This tube is the sensing element of a -100 to 0 kPa dial gauge: evacuated inside, with air at 1 bar outside, it must move a link pin by 4.7 mm, and the linkage can be adjusted for 3.9 to 5.6 mm. Measured from the dial axis (x right, y up), its root is soldered into a round-ended seat of 18.2 mm front to back by 6.2 mm, with the floor at (-3, -54), and leaves it toward the left; its free end carries a small cap at (42.5, 17.4), with the link pin at (31, 16). It has to pass between the case wall, at 78.6 mm radius, and a movement plate with corners near (-20, -45), (-16, 4) and (-9, 14), at up to 150 °C, in 10,000 gauges a year.

The pin needs a long, repeatable elastic stroke from only 0.1 MPa, so the tube must be thin, flat and long. Phosphor bronze strip metal is springy and takes solder.

The section is a flat oval of 18 x 6 mm, 0.1 mm smaller all round than the seat, with a 0.2 mm wall. Outside pressure flattens it further, and the arc curls inward.

It is bent to a single radius of 54 mm over 245°, from the root round the left and top to the free end. That clears the movement plate inside and stays 12 mm off the case wall. Straight ends of 6 mm fit the seat and the cap.

The arc curls about its centroid, 58 mm from the link pin. I estimate 4.65° at full vacuum, so 58 x 0.081 = 4.7 mm. That is to be tested; the linkage covers about a fifth either way.

The part in build123d (millimetres):

```python
"""Bourdon tube, seen from the dial: x to the right, y up. The origin is the arc's centre, 9 mm left of the dial axis, at the middle of the tube's width."""

from build123d import *

TUBE_W = 18
TUBE_H = 6
TUBE_WALL = 0.2
TUBE_R = 54
TUBE_ARC = 245
TUBE_END = 6

with BuildPart() as tube:
    with BuildLine():
        bow = CenterArc((0, 0), TUBE_R, 270, -TUBE_ARC)
        Line((TUBE_END, -TUBE_R), bow @ 0)
        Line(bow @ 1, bow @ 1 + (bow % 1) * TUBE_END)
    with BuildSketch(Plane.YZ.offset(TUBE_END)):
        with Locations((-TUBE_R, 0)):
            SlotOverall(TUBE_W, TUBE_H, rotation=90)
            SlotOverall(TUBE_W - 2 * TUBE_WALL, TUBE_H - 2 * TUBE_WALL, rotation=90, mode=Mode.SUBTRACT)
    sweep()

result = tube.part
```
